- Holds a switch box above the turning shaft of a valve actuator.
- Datum: the actuator's flat top, on the shaft's axis.
- Fixing: four M5 threads, 10 deep, at 130 × 30 mm.
- Shaft: 54 across, ends 30 up. The box's coupling needs at least 20 mm above it.
- Round the shaft's foot lie a fixed ring of 90 mm and, up to 12 high, a 78 mm indicator disc that people must see from the front and back.
- Switch box: four M6 screws on a 50 circle at 45° to the long side, and a central opening for its shaft.
- Load: the box's weight, and knocks in transport.
- Outdoors, unpainted; 500 a year.

A bridge over the shaft, open at front and back, is a hat section: one 3 mm blank of 304, laser cut and bent four times. It needs no paint and no special tool.

- The legs are 106 apart outside and 100 inside, which clears the 90 mm ring by 5 each side.
- At 55 high it leaves 52 underneath, so the coupling has 22 above the shaft.
- It is 58 deep. The 78 mm disc shows by 10 at front and back.
- The feet reach 152 overall, and their 5.5 holes sit far enough out for screw heads to clear the bends.
- The top has four 6.6 holes on the 50 circle round a 30 mm opening.
- Inside bends have a 4 mm radius, and the feet's corners are rounded by as much for the hands.

The model, in FreeCAD:

```python
"""Bracket."""

import math

import FreeCAD as App
import Part
from FreeCAD import Vector

ACCESSORY_HOLES = (130, 30)  # VDI/VDE 3845
BRACKET_T, BRACKET_BEND, BRACKET_H, BRACKET_W, BRACKET_SPAN, BRACKET_DEPTH = 3, 4, 55, 106, 152, 58
BRACKET_SCREW_HOLE = 5.5
BRACKET_SHAFT_HOLE, BRACKET_PCD, BRACKET_BOX_HOLE = 30, 50, 6.6  # ISO 5211 F05


def edges_at(shape, *points):
    """The shape's edges whose centres lie at these points."""
    return [e for e in shape.Edges if any(e.CenterOfMass.distanceToPoint(p) < 0.01 for p in points)]


ACCESSORY_POINTS = [(i * ACCESSORY_HOLES[0] / 2, j * ACCESSORY_HOLES[1] / 2) for i, j in ((1, 1), (-1, 1), (-1, -1), (1, -1))]

t, leg, foot, top = BRACKET_T, BRACKET_W / 2, BRACKET_SPAN / 2, BRACKET_H
half = [(foot, 0), (foot, t), (leg, t), (leg, top)]
under = [(leg - t, top - t), (leg - t, 0)]
section = half + [(-x, z) for x, z in reversed(half)] + [(-x, z) for x, z in reversed(under)] + under
wire = Part.makePolygon([Vector(x, -BRACKET_DEPTH / 2, z) for x, z in section + section[:1]])
bracket = Part.Face(wire).extrude(Vector(0, BRACKET_DEPTH, 0))
for corners, radius in (([half[2], under[0]], BRACKET_BEND), ([half[3], under[1]], BRACKET_BEND + t)):
    points = [Vector(side * x, 0, z) for x, z in corners for side in (1, -1)]
    bracket = bracket.makeFillet(radius, edges_at(bracket, *points))

foot_corners = [Vector(i * foot, j * BRACKET_DEPTH / 2, t / 2) for i in (1, -1) for j in (1, -1)]
bracket = bracket.makeFillet(BRACKET_BEND, edges_at(bracket, *foot_corners))

holes = [Part.makeCylinder(BRACKET_SCREW_HOLE / 2, top + 2, Vector(x, y, -1)) for x, y in ACCESSORY_POINTS]
holes.append(Part.makeCylinder(BRACKET_SHAFT_HOLE / 2, top + 2, Vector(0, 0, -1)))
for angle in (45, 135, 225, 315):
    x = BRACKET_PCD / 2 * math.cos(math.radians(angle))
    y = BRACKET_PCD / 2 * math.sin(math.radians(angle))
    holes.append(Part.makeCylinder(BRACKET_BOX_HOLE / 2, top + 2, Vector(x, y, -1)))

result = bracket.cut(holes)
Part.show(result)
```
